When the router's gantry overruns, a rubber buffer on the frame must meet something solid at each end of the gantry's shoe. That is this part.

Datum: the rail's centre line and the shoe's top face. The shoe is a steel plate 14 mm thick and 370 mm long, reaching 30 mm inward of the line. At either end an upright plate stands on it, 32 mm outward. The buffer is 40 mm in diameter; its centre is level with the datum face and 4 mm inward of the line. It should meet the shoe's end and your part together.

A full-speed impact puts about 4 kN on one buffer. Four to a machine, 240 a year.

Half of the buffer would pass over the shoe, so the shoe's end has to be made taller. A piece of S235 flat bar, 62 × 20 × 8 mm, is sawn to length and welded upright on the shoe, flush with its end.

Its 20 mm height reaches the top of the buffer. With the 14 mm shoe below, 34 of the buffer's 40 mm are backed. The 62 mm length runs from the shoe's inner edge to the upright plate and overlaps the buffer by 6 mm on one side and 16 mm on the other.

If the striker took all 4 kN, at the half-circle's centre 8.5 mm up, its root would see 34,000 / (62 × 8² / 6) = 51 MPa. It needs no holes.

CAD program (OpenSCAD, mm):

```openscad
// Striker.

$fn = 96;

guide_wide = 60;
y_rail_x = 1100;
striker = [8, 20];
column_in = 1132;
shoe_in = y_rail_x - guide_wide / 2;

// A box between two values on each axis.
module block(x, y, z) {
    translate([x[0], y[0], z[0]])
        cube([x[1] - x[0], y[1] - y[0], z[1] - z[0]]);
}

block([shoe_in - y_rail_x, column_in - y_rail_x], [-striker[0] / 2, striker[0] / 2], [0, striker[1]]);
```
